A servo motor's terminal box needs its upper half, which also brings in the machine's two cables. Fitters take it off at every motor swap. 5,000 a year.

Datum: the middle of the four lid screws, at the level of the box's rim; front is toward the shaft.

- Box: 84.5 long, 55.5 wide, corners 5.25; M4 threads 74 × 45 apart; a gasket lies under the rim.
- Inside, a bracket stands 10.8 high, 13 in front of the datum; cable cores loop over it.
- Cables up to 12.6 and 9.6 across enter from the front, 7.2 to one side and 8.6 to the other.
- A rubber block, 31.4 × 17.4 and 17.2 long, seals both; it must be squeezed 1 mm endwise. Its 1.5 mm flange is squeezed to 1.2 by an outer plate, held by four M4 screws at ±21.5 across and 16 apart in height.
- Height at most 39 mm. Coolant jets, 100 °C, knocks.

Knocks and heat call for metal, and the hood, nose and pocket for a casting: A380, with a slide for the pocket that opens forward.

The nose runs out to 59 mm. That puts the whole 16.5 mm deep pocket for the rubber in front of the box, whose inside stays free for plugs. The pocket is 33 × 19 at its mouth, giving the block 0.8 all round there to swell into, and less toward the floor because of the draft. Its floor has holes of 13.4 and 10.4 for the cables.

At 25 mm high with a 2.5 mm roof, the lid leaves 11.7 mm over the bracket for the cores.

Four lugs stand 4 mm out of the nose. They locate the outer plate, stop it before it crushes the rubber, and hold its M4 threads. A pocket in each cheek splits the 9.5 mm of metal beside the rubber into two walls near 2 mm at mid-height. The underside is milled flat, and the front screw heads sit in recesses beside the nose.

The part in build123d (millimetres):

```python
"""Box lid."""

import math
from build123d import *

STOCK = 0.5  # left on cast faces that are machined
CLEARANCE = {3: 3.4, 4: 4.5, 6: 6.6}
PITCH = {3: 0.5, 4: 0.7, 6: 1, 8: 1.25}
TAP_DEPTH = {3: 8, 4: 10.5}
LID_SCREW_X, LID_SCREW_Y, BOX_CORNER = 37, 22.5, 5.25
LID_SCREWS = [(i * LID_SCREW_X, j * LID_SCREW_Y) for i in (1, -1) for j in (1, -1)]
BOX_L, BOX_W = 2 * (LID_SCREW_X + BOX_CORNER), 2 * (LID_SCREW_Y + BOX_CORNER)
BOX_WALL = 3.8
LID_H, LID_RIM, LID_WALL, LID_EDGE, LID_DRAFT = 25, 4.5, 2.5, 3.3, 2
LID_FRONT, LID_REAR = -59, 36.6
SNOUT_HALF, HOOD_HALF, HOOD_END_HALF, RECESS_R, HOOD_CORNER = 26.4, 25.2, 14.6, 4.8, 4.6
TUNNEL_W, TUNNEL_H, TUNNEL_CORNER, TUNNEL_L = 33, 19, 5, 16.5  # the pocket that the outlet gasket fills
CHEEK_POCKET_Y, CHEEK_POCKET_L = 21.1, 14.5
LUG_L = 4
LUG_FROM = 17.7
LUG_H = 8
OUTLET_SCREWS = [(i * 21.5, LID_H / 2 + j * 8) for i in (1, -1) for j in (1, -1)]
ENTRIES = {12: 7.2, 9: -8.6}  # for the power cable, 11.6 to 12.6 across, and the feedback cable, 8.6 to 9.6; and their places
ENTRY_ROOM = 1.4
UP = (Align.CENTER, Align.CENTER, Align.MIN)


def outline(points, plane=Plane.XY):
    """A face through corners (u, v) or (u, v, radius)."""
    if sum(a[0] * b[1] - b[0] * a[1] for a, b in zip(points, points[1:] + points[:1])) < 0:
        points = points[::-1]
    with BuildSketch() as sketch:
        Polygon(*[p[:2] for p in points], align=None)
        for p in points:
            if len(p) > 2:
                fillet(sketch.vertices().sort_by_distance((p[0], p[1], 0))[0], p[2])
    return plane * sketch.sketch.face()


def section(points):
    """A half section (radius, z), to be revolved about Z."""
    return outline(points, Plane.XZ)


def both_sides(half):
    """Corners above the u axis, and their mirror image below it."""
    return half + [(p[0], -p[1], *p[2:]) for p in half[::-1]]


def four_ways(quarter):
    return both_sides(quarter + [(-p[0], *p[1:]) for p in quarter[::-1]])


def lean(depth, degrees):
    return depth * math.tan(math.radians(degrees))


def drafted(face, height, degrees, edge=0):
    """A block that rises along Z from a face, with drafted sides and, if asked, a rounded top edge."""
    with BuildPart() as block:
        extrude(face, amount=height, dir=(0, 0, 1))
        draft(block.faces().filter_by(Plane.XY, reverse=True), Plane.XY.offset(face.center().Z), degrees)
        if edge:
            fillet(block.edges().group_by(Axis.Z)[-1], edge)
    return block.part


def tapped(size, depth):
    """Half section of a blind tapped hole, down from z = 0, with its drilled end."""
    core, end = (size - PITCH[size]) / 2, depth + 3 * PITCH[size]
    return section([(0, 0), (size / 2, 0), (size / 2, -depth), (core, -depth), (core, -end), (0, -end - lean(core, 20))])


def tapped_holes(size, depth, places):
    with BuildPart() as hole:
        revolve(tapped(size, depth), Axis.Z)
    return [place * hole.part for place in places]


BOX_EDGE = four_ways([(BOX_L / 2, BOX_W / 2, BOX_CORNER)])


def hood_plan(wall=0):
    """The lid's hood from above, run on past its front; with a wall, the room inside it."""
    front, rear, end = LID_FRONT - 10, LID_REAR - wall, HOOD_END_HALF - 0.4 * wall
    snout, side = SNOUT_HALF - wall, HOOD_HALF - wall
    with BuildSketch() as plan:
        add(outline(both_sides([(rear, end, HOOD_CORNER + 1 - wall), (rear - side + end, side, HOOD_CORNER + 1 - wall), (-LID_SCREW_X, side), (-LID_SCREW_X, snout), (front, snout)])))
        with Locations((-LID_SCREW_X, LID_SCREW_Y), (-LID_SCREW_X, -LID_SCREW_Y)):
            Circle(RECESS_R + wall, mode=Mode.SUBTRACT)
        fillet([v for v in plan.vertices() if abs(v.X + LID_SCREW_X) < 10 and abs(v.Y) > LID_SCREW_Y], HOOD_CORNER - wall)
    return Plane.XY.offset(-STOCK) * plan.sketch.face()


def snout_corners():
    """The lid's front face: across, and up from its underside."""
    top = SNOUT_HALF - lean(LID_H, LID_DRAFT)
    return [(SNOUT_HALF, 0), (top, LID_H, LID_EDGE), (-top, LID_H, LID_EDGE), (-SNOUT_HALF, 0)]


def lid_room():
    with BuildPart() as room:
        add(drafted(hood_plan(LID_WALL), LID_H - LID_WALL + STOCK, LID_DRAFT, 0.8))
        split(bisect_by=Plane((BOX_WALL - BOX_L / 2, 0, 0), z_dir=(1, 0, -lean(1, LID_DRAFT))))
    return room.part


def lid_casting():
    front = Plane.YZ.offset(LID_FRONT)
    with BuildPart() as lid:
        add(drafted(hood_plan(), LID_H + STOCK, LID_DRAFT, LID_EDGE))
        split(bisect_by=front)
        add(drafted(outline(BOX_EDGE, Plane.XY.offset(-STOCK)), LID_RIM + STOCK, 3, 0.8))
        fillet([e for e in lid.edges(Select.NEW) if e.center().Z > 0], 0.7)
        # four lugs that place the outlet plate and stop it short of crushing its gasket
        with BuildSketch(front, mode=Mode.PRIVATE) as lugs:
            add(outline(snout_corners()))
            with Locations((0, LID_H / 2)):
                Rectangle(2 * LUG_FROM, 2 * LID_H, mode=Mode.SUBTRACT)
                Rectangle(2 * BOX_W, LID_H - 2 * LUG_H, mode=Mode.SUBTRACT)
            offset(amount=-0.1)
            fillet([v for v in lugs.vertices() if abs(v.X) < LUG_FROM + 1], 1)
        for lug in lugs.sketch.faces():
            extrude(lug if lug.normal_at().X < 0 else -lug, amount=LUG_L, taper=3)
        add(lid_room(), mode=Mode.SUBTRACT)
        # pocket for the outlet gasket, two holes in its floor, and a pocket in each cheek
        with BuildSketch(front):
            with Locations((0, LID_H / 2)):
                RectangleRounded(TUNNEL_W, TUNNEL_H, TUNNEL_CORNER)
        extrude(amount=TUNNEL_L, taper=LID_DRAFT, mode=Mode.SUBTRACT)
        for size, y in ENTRIES.items():
            with Locations(front.offset(TUNNEL_L).location * Pos(y, LID_H / 2)):
                Cone((size + ENTRY_ROOM) / 2, (size + ENTRY_ROOM) / 2 - lean(6, 3), 6, align=UP, mode=Mode.SUBTRACT)
        with BuildSketch(front):
            with Locations((CHEEK_POCKET_Y, LID_H / 2), (-CHEEK_POCKET_Y, LID_H / 2)):
                RectangleRounded(5.2, 8.2, 1.2)
        extrude(amount=CHEEK_POCKET_L, taper=2, mode=Mode.SUBTRACT)
    return lid.part


with BuildPart() as lid:
    add(lid_casting())
    split(bisect_by=Plane.XY)
    with Locations(*LID_SCREWS):
        Hole(CLEARANCE[4] / 2)
    add(tapped_holes(4, TAP_DEPTH[4], [Pos(LID_FRONT - LUG_L, y, z) * Rot(0, -90, 0) for y, z in OUTLET_SCREWS]), mode=Mode.SUBTRACT)

result = lid.part
```
